In a right-angle worm gearbox this hollow piece carries the toothed ring and passes its torque to a stub shaft; 5,000 are needed a year. Measured from the mid-plane of the ring's teeth, which are 12 mm wide, two 25 mm bore bearings, 8 mm wide, start at -13 and +13, lip seals for 25 mm run from 23.5 to 30.5 on both sides, and the bronze ring, 28 mm in the bore, reaches from -6 to +13 and is driven by a 5 x 5 x 16 key centred at +3. A 14 mm shaft with a 5 x 5 x 36 key, standing 2 mm proud, enters at +31.5, where its shoulder, with a 0.8 mm fillet, bears, and a washer pulls it from -31.5; the load is 37 N m at peak, both ways, and 1.1 kN across the shaft at +58.5, at 100 rpm in oil.

The piece is shaft, wheel seat and seal track at once, so all its diameters must run true to one bore. It is turned from ductile iron bar, and the rim seat, journals and seal tracks are ground.

A 33 mm collar, 3 mm wide, stops the ring at -6. The 28.05 mm seat gives a 0.05 mm press fit and ends at 12.7, so that the bearing at +13 seats on the ring and clamps it. On the other side a 29 mm shoulder stops the second bearing at -13.

The shaft's keyway is broached right through, 2.3 mm deep. At peak its flank bears 37 / 0.007 / (31 x 2) = 85 MPa. The ring's keyseat lies on the opposite side, which leaves 4 mm of iron between its floor and the bore. Over the shaft's keyway only 1.7 mm would remain. Both bore mouths have a 1 mm chamfer, which clears the fillet at the stub's shoulder.

The part in FreeCAD (millimetres):

```python
"""Wheel hub. Hollow output 14 H8 with a keyway to DIN 6885"""

from math import hypot
import FreeCAD as App
import Part
from FreeCAD import Vector

LEAD_IN = 0.5
EDGE = 0.3
RIM_PRESS = 0.05
BEARING_GRIP = 0.01
OUTPUT_BEARING = (25, 47, 8)  # 16005
RIM_WIDTH = 12
RIM_BORE = 28
RIM_KEY_Z = 3
OUTPUT_KEY = (5, 36, 3, 2.3)
RIM_KEY = (5, 16, 3, 2.3)
KEY_GRIP = 0.02  # P9 keyseats
SPIGOT_END = 31.5
OUTPUT_BEARING_Z = 13
HUB_BORE, HUB_MOUTH, HUB_COLLAR = 14, 1, (33, 3)


def chamfered(corners):
    """Corners (diameter, z) or (diameter, z, chamfer), with each chamfer as its two ends."""
    plain = []
    for k, (d, z, *size) in enumerate(corners):
        if not size:
            plain.append((d, z))
            continue
        for other in (corners[k - 1], corners[(k + 1) % len(corners)]):
            share = size[0] / hypot((other[0] - d) / 2, other[1] - z)
            plain.append((d + (other[0] - d) * share, z + (other[1] - z) * share))
    return plain


def half_section(corners):
    """The face that is revolved about Z, from corners as for chamfered."""
    points = [Vector(d / 2, 0, z) for d, z in chamfered(corners)]
    return Part.Face(Part.makePolygon(points + [points[0]]))


def keyseat(key, shaft_d, z):
    """The floor of a keyseat on the -X side of a shaft along Z."""
    x = key[2] - shaft_d / 2
    r = (key[0] - KEY_GRIP) / 2
    top, bottom = z + key[1] / 2, z - key[1] / 2
    a, b = Vector(x, -r, bottom + r), Vector(x, -r, top - r)
    c, d = Vector(x, r, top - r), Vector(x, r, bottom + r)
    return Part.Face(Part.Wire([
        Part.LineSegment(a, b).toShape(),
        Part.Arc(b, Vector(x, 0, top), c).toShape(),
        Part.LineSegment(c, d).toShape(),
        Part.Arc(d, Vector(x, 0, bottom), a).toShape(),
    ]))


def keyway(key, bore, z0, z1):
    return Part.makeBox(bore / 2 + key[3], key[0], z1 - z0, Vector(0, -key[0] / 2, z0))


HUB_JOURNAL = OUTPUT_BEARING[0] + BEARING_GRIP
RIM_SEAT_END = OUTPUT_BEARING_Z - EDGE  # short of the rim's end face, so that the bearing seats on the rim
HUB_TURNED = [(HUB_BORE, -SPIGOT_END, HUB_MOUTH), (HUB_JOURNAL, -SPIGOT_END, 2 * LEAD_IN), (HUB_JOURNAL, -OUTPUT_BEARING_Z), (RIM_BORE + 1, -OUTPUT_BEARING_Z, EDGE), (RIM_BORE + 1, -RIM_WIDTH / 2 - HUB_COLLAR[1]),
              (HUB_COLLAR[0], -RIM_WIDTH / 2 - HUB_COLLAR[1], LEAD_IN), (HUB_COLLAR[0], -RIM_WIDTH / 2, EDGE), (RIM_BORE + RIM_PRESS, -RIM_WIDTH / 2), (RIM_BORE + RIM_PRESS, RIM_SEAT_END, EDGE),
              (HUB_JOURNAL, RIM_SEAT_END), (HUB_JOURNAL, SPIGOT_END, 2 * LEAD_IN), (HUB_BORE, SPIGOT_END, HUB_MOUTH)]

hub = half_section(HUB_TURNED).revolve(Vector(0, 0, 0), Vector(0, 0, 1), 360)
hub = hub.cut(keyway(OUTPUT_KEY, HUB_BORE, -SPIGOT_END, SPIGOT_END))
hub = hub.cut(keyseat(RIM_KEY, RIM_BORE, RIM_KEY_Z).extrude(Vector(-RIM_KEY[0], 0, 0)))

result = hub
Part.show(result)
```
